Six M5 screws clamp a gripper's plastic plate between a metal housing above and an aluminium sheet below. Plastic would creep under them, so a hard part must take the force at each screw.

- Clamping force: 5 kN per screw, permanently.
- Plastic wall: 3 mm thick, with a hole of 8.9 mm.
- Above the wall a foam gasket, with 9 mm holes, must be squeezed to exactly 1 mm.
- The sheet below has 5.5 mm clearance holes and must bear on the part, flush with the wall's underside.
- Pressed in from above before assembly, it must not fall out when the plate is turned over.
- Quantity: 6,000 a year.

Length is the size that matters: 3 mm of wall and 1 mm of gasket make 4 mm, so metal meets metal at both ends and the gasket's squeeze is fixed.

The sleeve is 9 mm outside, 0.1 mm over its hole, and knurled so that it grips the plastic. Its 5.8 mm bore clears the screw. A 0.3 mm chamfer on one outer edge leads it into the hole. That end is the smaller one, with 29 mm² of bearing face: 5,000 N / 29 mm² = 172 MPa. The other end carries 134 MPa.

Free-cutting brass bears this and turns quickly. Each piece is turned, knurled and parted from bar, then faced to length, because the length sets the joint.

The part in build123d (millimetres):

```python
"""Spacer sleeve, drawn upside down: z = 0 meets the housing, and the chamfered end goes down into the plate."""

from build123d import *

BODY_GAP = 1
PLATE_WALL = 3
SPACER_D = 9
SPACER_BORE = 5.8
SPACER_L = PLATE_WALL + BODY_GAP
SPACER_LEAD = 0.3
ON_END = (Align.CENTER, Align.CENTER, Align.MIN)


def plain_ring(bore, d, length, align=ON_END):
    with BuildPart() as ring:
        Cylinder(d / 2, length, align=align)
        Hole(bore / 2)
    return ring.part


with BuildPart() as sleeve:
    add(plain_ring(SPACER_BORE, SPACER_D, SPACER_L))
    chamfer(sleeve.edges().group_by(Axis.Z)[-1].sort_by(SortBy.RADIUS)[-1], SPACER_LEAD)

result = sleeve.part
```
